The knee of a folding sensor arm has two parallel pivots, held between a pair of side plates; this is the left one. With the upper pivot as datum, the lower is 42 mm straight below. Each pivot is a fixed 20 mm axle with a 5 mm centre bore and two M3 bolt holes, 6 mm from its centre, on a line that falls 32° toward the front. The axles' ends meet the plate's inner face. Gear teeth on the two links mesh between the plates with 0.25 mm backlash, so the 42 mm must hold. A stay turns on a 6 mm stud, 18 mm ahead and 24 mm up, whose 9 mm head, 1.2 mm thick, must not stand proud inside. A 10 N sideways knock on the sensor, 460 mm below the knee and 254 mm behind it, is shared as couples by the plates, 28 mm apart. Build 100 a year for outdoor use.

Bolts in clearance holes would let the gear centres wander. The plate therefore carries two 4.7 mm pegs, 3 mm long, in the axles' bores. With 0.15 mm of play in each, the axles close up by 0.3 mm at worst, which uses 0.22 mm of the backlash; the bolts only clamp. The links' own play on the axles could take up the rest, so free running is to be tested. Pegs on one face and recesses on both come free in printed PA12.

The knock makes 10 N × 460 mm = 4.6 N·m, which is about 165 N of push or pull in each plate. At 4 mm thick and 42 mm wide, thinned to 3 mm in the 25 mm recesses round the bolts, the stress from this is little over 1 MPa. The knock also twists the knee by 10 N × 254 mm = 2.5 N·m, which is 91 N fore or aft in each plate. Over the 42 mm between the pivots that bends a plate edgewise by 3.8 N·m at most, or 3.4 MPa. Each plate's half of the 10 N, at 21 mm, adds up to 1.7 MPa across its thin part. That makes about 6 MPa in all, and printed PA12 bears over 40 MPa. Thickness is there for stiffness.

An ear rises from the top edge to the stay's stud, with a 6.1 mm hole. A 9.3 mm counterbore, 1.2 mm deep, sinks the stud's head flush, clear of the turning links. A small tab stands out at the rear.

The part in CadQuery (millimetres):

```python
"""Left knee plate."""

from math import cos, radians, sin
import cadquery as cq

PRINT_PLAY = 0.3  # running fit in printed nylon, on the diameter
LEAD_IN = 0.5
M3_CLEAR = 3.4
MODULE = 1.5
TEETH = 28
KNEE_SPAN = MODULE * TEETH
AXLE_LONG = 24
AXLE_BORE = 5
AXLE_PILOT = 3
AXLE_BOLTS = 6
BOLT_LEAN = -32
CHEEK, KNEE_R, HUB_RECESS = 4, 21, (25, 1)
STAY_AT = (18, 24)
STAY_PIN = 6


def polar(r, angle, about=(0, 0)):
    return about[0] + r * cos(radians(angle)), about[1] + r * sin(radians(angle))


AXLE_HOLES = [polar(AXLE_BOLTS, BOLT_LEAN + turn) for turn in (0, 180)]
side = -1

inner, outer = side * AXLE_LONG / 2, side * (AXLE_LONG / 2 + CHEEK)
hubs, pilot = [(0, 0), (0, -KNEE_SPAN)], AXLE_BORE - PRINT_PLAY

plate = (
    cq.Workplane("XZ")
    .workplane(offset=inner)
    .polyline([
        (-KNEE_R, -KNEE_SPAN),
        (KNEE_R, -KNEE_SPAN),
        (KNEE_R, 2),
        (STAY_AT[0] + 6.5, STAY_AT[1] - 2),
        (STAY_AT[0] - 3, STAY_AT[1] + 6),
        (-KNEE_R + 8, 17),
        (-KNEE_R - 7, 17),
        (-KNEE_R - 7, 13),
        (-KNEE_R, 11),
    ])
    .close()
    .extrude(side * CHEEK)
    .pushPoints([hubs[1]])
    .circle(KNEE_R)
    .extrude(side * CHEEK)
    .pushPoints([STAY_AT])
    .circle(7)
    .extrude(side * CHEEK)
)

# pilots in the axles' bores set the gears' centres
pilots = (
    cq.Workplane("XZ")
    .workplane(offset=inner)
    .pushPoints(hubs)
    .circle(pilot / 2)
    .extrude(-side * AXLE_PILOT)
    .faces("<Y")
    .edges()
    .chamfer(LEAD_IN)
)

recesses = (
    cq.Workplane("XZ")
    .workplane(offset=outer)
    .pushPoints(hubs)
    .circle(HUB_RECESS[0] / 2)
    .extrude(-side * HUB_RECESS[1])
)

bolts = (
    cq.Workplane("XZ")
    .workplane(offset=inner)
    .pushPoints([(x, z + hub) for _, hub in hubs for x, z in AXLE_HOLES])
    .circle(M3_CLEAR / 2)
    .extrude(side * CHEEK)
)

stay = (
    cq.Workplane("XZ")
    .workplane(offset=inner)
    .pushPoints([STAY_AT])
    .circle((STAY_PIN + 0.1) / 2)
    .extrude(side * CHEEK)
    .pushPoints([STAY_AT])
    .circle((STAY_PIN + 3.3) / 2)
    .extrude(side * 1.2)
)

result = plate.union(pilots).cut(recesses).cut(bolts).cut(stay)
```
